A voice-controlled toy listens through a small electret microphone in its chest, a few centimetres from two whining gear motors. Something has to hold the microphone so that it hears the child and not the housing.
- Microphone: 6 mm across, 2.7 mm long, sound inlet in the front, two leads at the back.
- Housing: a round blind socket, 7.8 mm across and 3.3 mm deep, with a 4.8 mm sound port in the middle of its floor.
- The microphone's front stands 1 mm off the socket's floor.
- Sound from inside the toy must not leak round to the inlet.
- Both are pushed in by hand from behind and stay put in a 0.85 m drop, without glue.
- 200,000 a year.

Silicone is soft enough to damp the housing's vibration and keeps its grip for years, so friction alone can hold the microphone. The piece is a simple ring, compression moulded.

Its wall is 1.1 mm: 8 mm outside and 5.8 mm inside. Between the 6 mm microphone and the 7.8 mm socket only 0.9 mm is left, so the wall is squeezed by about a fifth. That seals both faces and holds everything without glue.

A lip 1 mm thick at the front keeps the microphone off the hard floor and seals round the port. Its 4.4 mm opening leaves the inlet free, and the rim round it stops the microphone from being pushed too far. The lip's outer edge is chamfered 0.3 mm so that it starts into the socket.

The ring covers the microphone's full 2.7 mm length. It is 3.7 mm long in all, so 0.4 mm stands out of the socket, and the back is open for the leads.

The part in build123d (millimetres):

```python
"""Microphone sleeve."""

from build123d import *

MIC_D = 6
MIC_H = 2.7
SLEEVE_D = 8
SLEEVE_LIP = 1
SLEEVE_SQUEEZE = 0.2


def turned(points):
    with BuildPart() as part:
        with BuildSketch(Plane.XZ):
            Polygon(*points, align=None)
        revolve(axis=Axis.Z)
    return part.part


r, bore_r = SLEEVE_D / 2, (MIC_D - SLEEVE_SQUEEZE) / 2

result = turned([(bore_r, -MIC_H), (r, -MIC_H), (r, SLEEVE_LIP - 0.3), (r - 0.3, SLEEVE_LIP), (bore_r - 0.7, SLEEVE_LIP), (bore_r - 0.7, 0), (bore_r, 0)])
```
